On a vertical slide, the carriage has a flat wing, 68 mm wide and 21 long, above and below the pads that carry its load. These wings need covers that leave a stationary steel strip free to pass. The strip is 44 mm wide and centred; it lies from 1 to 2.2 mm in front of the wing's face. Each wing is 5 mm thick, has outer corners of 5 mm radius, and offers two M3 threads on its middle line, 28.5 mm either side of centre.

The cover carries no load, but the strip may brush it as the carriage moves at 30 mm/s, and it must not scratch. It is in plain view. Each instrument has two, so 120 a year.

A strip that may touch its cover calls for a plastic that slides well and leaves no mark on steel. White acetal does both and mills cleanly. At 120 a year a mould does not pay.

The cap is a 7 mm thick bridge over the strip. A groove in its back, 46 mm wide and 3 deep, leaves 1 mm at each edge of the strip and 0.8 mm in front of it, with 4 mm of material above. It follows the wing's outline and its 5 mm corners, but stops 0.2 mm short of the pads, so that it goes in without fitting.

Two countersunk M3 screws hold it outside the groove. A 12 mm screw passes 7 mm of cap and fills the wing's 5 mm of thread. The shape is symmetrical, so the same piece serves at top and bottom.

The model, in CadQuery:

```python
"""Carriage cap."""

import cadquery as cq

CLEARANCE = {2: 2.2, 2.5: 2.7, 3: 3.4, 4: 4.5, 5: 5.5, 6: 6.6, 8: 9}

STRIP_W = 44
CARRIAGE_W = 68
CARRIAGE_L = 126
PAD_L = 84
PAD_X = (-28.5, 28.5)
CAP_L = (CARRIAGE_L - PAD_L) / 2
CAP_T = 7

part = (
    cq.Workplane("XZ")
    .center(0, 0.1)
    .rect(CARRIAGE_W, CAP_L - 0.2)
    .extrude(CAP_T)
    .edges("|Y and >Z")
    .fillet(5)
)
part = part.cut(cq.Workplane("XZ").rect(STRIP_W + 2, CAP_L).extrude(3))
part = (
    part.copyWorkplane(cq.Workplane("XZ", origin=(0, -CAP_T, 0)))
    .pushPoints([(x, 0) for x in PAD_X])
    .cskHole(CLEARANCE[3], 2.24 * 3, 90)
)

result = part
```
